This disc breaks crop spray into droplets by throwing it off its rim, under a drone's rotor. Datum: the spindle's axis; z is up from the arm's axis.
- Spindle: 5 mm down to z = −228, then an M4 thread to z = −234.5. A cross pin, a slotted spring pin 2.5 × 12, goes through it at z = −224.75.
- An M4 locking nut, 7 across flats, needs room for a socket spanner.
- A fixed cover, 86 in diameter, has its underside at z = −218.
- Liquid falls 13.6 from the axis at 1.6 L/min.
- Speed: up to 7,000 rpm. The motor gives 0.036 N m continuously.
- It is removed for cleaning, and meets all common crop chemicals.
- 1,500 a year.

Torque limits the diameter. Throwing 0.0267 kg/s off a 39 mm radius at 733 rad/s takes 0.030 N m, which leaves a little of the motor's 0.036 for air drag. So the disc is 78 mm across.

Liquid lands in a well, 36 in diameter and 3.5 deep, and leaves by 24 grooves, 2.5 wide and 1.5 deep, which spread it evenly round the rim. The top runs 2.5 to 2.7 mm under the fixed cover.

The cross pin lies in a 2 mm deep slot in the well's floor and drives the disc, so the nut only has to keep it on. The slot is 3 wide: the spring pin's ends, free outside the spindle, can be up to 2.9 across, 0.4 too thick for a slot of the pin's nominal 2.5. The slot's floor bears on them, so ends of 2.9 set the disc 0.2 lower than ends of 2.5 would. The nut sits in a 14 mm recess below, wide enough for a socket. The underside tapers to 58 mm and has six shallow dimples.

Acetal is light, resists the chemicals and cuts cleanly. The disc is turned from rod and parted off; well, grooves and slot are then milled.

The model, in CadQuery:

```python
"""Atomiser disc. Liquid drops into the well, runs out along the grooves and leaves the rim as droplets."""

import math
import cadquery as cq

SPINDLE_D = 5
DISC_D, DISC_FOOT_D, DISC_TOP, DISC_WELL_Z, DISC_UNDER, DISC_WELL_D = 78, 58, -220.5, -224, -232, 36
DRIVE_PIN_L, DRIVE_SLOT_W, DRIVE_SLOT_DEPTH, NUT_WELL_D, NUT_Z = 12, 3, 2, 14, -228  # a cross pin, up to 2.9 across at its free ends, drives the disc, and a locking nut keeps it on
DISC_GROOVES, GROOVE_W, GROOVE_DEPTH, DISC_DIMPLES, DIMPLE_R, DIMPLE_D, DIMPLE_DEPTH = 24, 2.5, 1.5, 6, 19, 8, 2


def level(z):
    """A horizontal workplane at height z."""
    return cq.Workplane("XY", origin=(0, 0, z))


def turn(profile):
    """Revolves points (diameter, place along the axis)."""
    return cq.Workplane("XZ").polyline([(d / 2, s) for d, s in profile]).close().revolve(360, (0, 0), (0, 1))


def solid_of(profile):
    """A profile closed along the axis."""
    return [(0, profile[0][1]), *profile, (0, profile[-1][1])]


DISC_OUTSIDE = [(DISC_FOOT_D, DISC_UNDER), (DISC_D, DISC_WELL_Z - 1), (DISC_D, DISC_TOP)]

well = level(DISC_TOP).circle(DISC_WELL_D / 2).extrude(DISC_WELL_Z - DISC_TOP)
grooves = (
    level(DISC_TOP)
    .polarArray((DISC_D + DISC_WELL_D) / 4, 0, 360, DISC_GROOVES)
    .rect((DISC_D - DISC_WELL_D) / 2 + 2, GROOVE_W)
    .extrude(-GROOVE_DEPTH)
)
drive_slot = level(DISC_WELL_Z).slot2D(DRIVE_PIN_L + DRIVE_SLOT_W, DRIVE_SLOT_W).extrude(-DRIVE_SLOT_DEPTH)
nut_well = level(DISC_UNDER).circle(NUT_WELL_D / 2).extrude(NUT_Z - DISC_UNDER)
bore = level(DISC_WELL_Z).circle((SPINDLE_D + 0.05) / 2).extrude(DISC_UNDER - DISC_WELL_Z)

dimple_tip = DISC_UNDER + DIMPLE_DEPTH + DIMPLE_D / 2 * math.tan(math.radians(31))
dimple = turn([(0, DISC_UNDER), (DIMPLE_D, DISC_UNDER), (DIMPLE_D, DISC_UNDER + DIMPLE_DEPTH), (0, dimple_tip)])

result = (
    turn(solid_of(DISC_OUTSIDE))
    .cut(well)
    .cut(grooves)
    .cut(drive_slot)
    .cut(nut_well)
    .cut(bore)
)
for k in range(DISC_DIMPLES):
    angle = 2 * math.pi * k / DISC_DIMPLES
    result = result.cut(dimple.translate((DIMPLE_R * math.cos(angle), DIMPLE_R * math.sin(angle), 0)))
```
